An M8 × 1 bolt with a lock nut sets the end of an air slide's stroke, and this part holds it on the side of the fixed body against knocks of 300 N along the bolt. Taking the body's base and the floor of its side pocket as datums, the bolt's axis is 22.5 mm up and 3 mm out; the pocket is 0.5 mm deep, 9.1 mm long in the bolt's direction and 15.5 mm high from the base, with M4 threads at 4.7 and 12.9 mm up. Above the pocket the body slopes inwards to 17 mm high, and the moving table passes 5 mm inside the pocket's floor, with its top face at 30 mm, which nothing may exceed. 3,000 brackets a year are needed.

The bolt sits well above its fixing, so the knock tips the bracket in the pocket. A 9 mm thick bracket fits the 9.1 mm pocket, and the pocket's shoulders hold it against both push and tilt.

The weak section is at the upper screw, where hole and head recess cut it. The moment there is 300 × 9.6 = 2,880 N·mm, and about 86 mm³ of section modulus is left: 33 MPa, low for 6061-T6.

The M8 thread runs through the full 9 mm. The head round it is 13 mm wide, with 2.5 mm of metal on either side, and its inner edge stays 1.5 mm off the table. Below that edge a 45 degree slope clears the body. The top corners are bevelled, and the top is at 29.5 mm.

The outline is the same through the thickness, so it is milled from flat bar, with the M4 heads sunk 4.5 mm deep, and anodised.

The part in OpenSCAD (millimetres):

```openscad
// Adjuster bracket.
//
// x runs outwards from the middle of the table, with the pocket's floor at x = 24;
// y runs along the bolt from the middle of the bracket's thickness, z up from the body's base.

$fn = 96;

CLEAR_4 = 4.5;
CBORE_4 = 7.4;
MOUTH = 0.3;  // chamfer at the mouth of a hole
// the nut's corners stay 0.5 under the table's face, and 0.4 off the body
ADJ_X = 27;
ADJ_Z = 22.5;
ADJ_TOP = 29.5;
BRACKET_T = 9;
BRACKET_SEAT_X = 24;
BRACKET_Z0 = 0.3;
BRACKET_HALF = 6.5;
BRACKET_FLAT = 4;
BRACKET_FLANK = 4.5;
BRACKET_CHIN_Z = 17.5;
BRACKET_CHIN_R = 3;
BRACKET_SCREW_ZS = [4.7, 12.9];
BRACKET_SINK = 4.5;
BOLT_D = 8;
eps = 0.01;

BRACKET_OUTLINE = [
    [BRACKET_SEAT_X, BRACKET_Z0],
    [ADJ_X + BRACKET_HALF, BRACKET_Z0],
    [ADJ_X + BRACKET_HALF, ADJ_TOP - BRACKET_FLANK],
    [ADJ_X + BRACKET_FLAT, ADJ_TOP],
    [ADJ_X - BRACKET_FLAT, ADJ_TOP],
    [ADJ_X - BRACKET_HALF, ADJ_TOP - BRACKET_FLANK],
    [ADJ_X - BRACKET_HALF, BRACKET_CHIN_Z + BRACKET_SEAT_X - ADJ_X + BRACKET_HALF],
    [BRACKET_SEAT_X, BRACKET_CHIN_Z]
];

// The outline in (x, z), with its only inner corner, under the chin, rounded.
module profile() {
    offset(r = -BRACKET_CHIN_R)
        offset(delta = BRACKET_CHIN_R)
            polygon(BRACKET_OUTLINE);
}

// A through hole along z, centred, with a chamfer at both mouths.
module bolt_hole() {
    cylinder(d = BOLT_D, h = BRACKET_T + 2 * eps, center = true);
    for (side = [0, 1])
        mirror([0, 0, side])
            translate([0, 0, BRACKET_T / 2 - MOUTH])
                cylinder(r1 = BOLT_D / 2, r2 = BOLT_D / 2 + MOUTH + eps, h = MOUTH + eps);
}

// A counterbored hole that goes up along z from the screw head's face.
module screw_hole() {
    translate([0, 0, -eps]) {
        cylinder(d = CBORE_4, h = BRACKET_SINK + eps);
        cylinder(d = CLEAR_4, h = 2 * BRACKET_HALF + eps);
    }
}

module bracket() {
    difference() {
        rotate([90, 0, 0])
            linear_extrude(height = BRACKET_T, center = true)
                profile();
        translate([ADJ_X, 0, ADJ_Z])
            rotate([90, 0, 0])
                bolt_hole();
        for (z = BRACKET_SCREW_ZS)
            translate([ADJ_X + BRACKET_HALF, 0, z])
                rotate([0, -90, 0])
                    screw_hole();
    }
}

bracket();
```
